A ring light, 76 mm outside and 40 mm inside and weighing 110 g, must hang level round the axis of a downward-looking camera and be adjustable in height by 4 mm either way. With the light's top face and the camera's axis as zero, the light has four M3 threads on a 42 mm square, the lens is 32 mm across and ends 7 mm up, and an upright 8 mm aluminium plate stands 45 mm behind the axis, reaching from 33 mm left to 43 mm right and from 5 mm up. The plate has two M4 threads for the bracket, 21 mm left of the axis, 20 and 30 mm up. The whole head accelerates at about 5 m/s², and 300 brackets are wanted annually.

The load is only about 1 N, so what matters is that the light does not quiver in the picture and can be set by hand. One piece of 3 mm 5052 sheet, laser cut and folded once, does both jobs.

The level part is a ring of the light's own size, 76 x 40 mm, so it blocks no light and clears the lens by 4 mm all round when raised. Four holes take the M3 screws. A 40 mm wide web joins it to the upright leg. Over the 43.5 mm to the leg, the light's weight bends it by 1.1 x 43.5³/(3 x 70,000 x 90) = 0.005 mm.

The leg rises to 41 mm and has one upright slot, 4.5 mm wide, for two M4 screws 10 mm apart. The slot's centres are 18 mm apart, which gives the 4 mm up and down, and two screws in one slot keep the light from tilting once they are tight. While they are loose, the slot's 0.5 mm of play lets it lean by 0.5/10, or 2.9°, which is 3.8 mm across the ring. So at each setting the leg's left edge must be brought parallel to the plate's, about 1 mm in from it, before the screws are tightened.

The part in FreeCAD (millimetres):

```python
"""Light bracket. The camera's axis stands at x = 47, y = 233, and the light's top face lies at z = 361, in the middle of its travel."""

import math
import FreeCAD as App
import Part
from FreeCAD import Vector

BACK, UP = Vector(0, 1, 0), Vector(0, 0, 1)
FRONT = -BACK
CLEARANCE = {3: 3.4, 4: 4.5, 5: 5.5, 6: 6.6}


def span(width, middle=0):
    return middle - width / 2, middle + width / 2


def size(ends):
    return ends[1] - ends[0]


PLATE_Y = (286, 294)
CAMERA = Vector(47, 233, 0)
CAMERA_PLATE_Y = (278, PLATE_Y[0])
LIGHT_D, LIGHT_BORE, LIGHT_Z, LIGHT_SHEET, LIGHT_LEG_X, LIGHT_LEG_TOP = 76, 40, (346, 361), 3, (15, 55), 402
LIGHT_SCREWS = [Vector(x, y, LIGHT_Z[1] + LIGHT_SHEET) for x in span(42) for y in span(42)]
LIGHT_LEG_SCREWS = [Vector(26, CAMERA_PLATE_Y[0] - LIGHT_SHEET, z) for z in (381, 391)]


def folded(line, t, x):
    """Section at x of a sheet along its middle line, with a square bend of inside radius t."""
    (start, low), (y, _), (_, top) = line
    bottom, upper = span(t, low)
    front, back = span(t, y)
    centre = Vector(x, front - t, upper + t)
    middle = Vector(0, math.sqrt(0.5), -math.sqrt(0.5))
    points = [
        Vector(x, start, bottom),
        Vector(x, centre.y, bottom),
        Vector(x, back, centre.z),
        Vector(x, back, top),
        Vector(x, front, top),
        Vector(x, front, centre.z),
        Vector(x, centre.y, upper),
        Vector(x, start, upper),
    ]
    edges = [
        Part.LineSegment(points[0], points[1]).toShape(),
        Part.Arc(points[1], centre + middle * (2 * t), points[2]).toShape(),
        Part.LineSegment(points[2], points[3]).toShape(),
        Part.LineSegment(points[3], points[4]).toShape(),
        Part.LineSegment(points[4], points[5]).toShape(),
        Part.Arc(points[5], centre + middle * t, points[6]).toShape(),
        Part.LineSegment(points[6], points[7]).toShape(),
        Part.LineSegment(points[7], points[0]).toShape(),
    ]
    return Part.Face(Part.Wire(edges))


def slot(centre, separation, d):
    """Upright slot in the plane at centre's y."""
    r = d / 2
    low, high = span(separation, centre.z)
    a = Vector(centre.x - r, centre.y, low)
    b = Vector(centre.x + r, centre.y, low)
    c = Vector(centre.x + r, centre.y, high)
    e = Vector(centre.x - r, centre.y, high)
    return Part.Face(Part.Wire([
        Part.Arc(a, Vector(centre.x, centre.y, low - r), b).toShape(),
        Part.LineSegment(b, c).toShape(),
        Part.Arc(c, Vector(centre.x, centre.y, high + r), e).toShape(),
        Part.LineSegment(e, a).toShape(),
    ]))


y, z = CAMERA_PLATE_Y[0] - LIGHT_SHEET / 2, LIGHT_Z[1] + LIGHT_SHEET / 2
low, high = LIGHT_LEG_SCREWS

section = folded([(CAMERA.y, z), (y, z), (y, LIGHT_LEG_TOP)], LIGHT_SHEET, LIGHT_LEG_X[0])
bracket = section.extrude(Vector(size(LIGHT_LEG_X), 0, 0))

base = CAMERA + UP * LIGHT_Z[1]
bracket = bracket.fuse(Part.makeCylinder(LIGHT_D / 2, LIGHT_SHEET, base)).removeSplitter()
bracket = bracket.cut(Part.makeCylinder(LIGHT_BORE / 2, LIGHT_SHEET, base))

middle = Vector(low.x, CAMERA_PLATE_Y[0], (low.z + high.z) / 2)
bracket = bracket.cut(slot(middle, high.z - low.z + 8, CLEARANCE[4]).extrude(FRONT * LIGHT_SHEET))

# Clearance holes
for seat in LIGHT_SCREWS:
    bracket = bracket.cut(Part.makeCylinder(CLEARANCE[3] / 2, LIGHT_SHEET, CAMERA + seat, -UP))

result = bracket.removeSplitter()
Part.show(result)
```
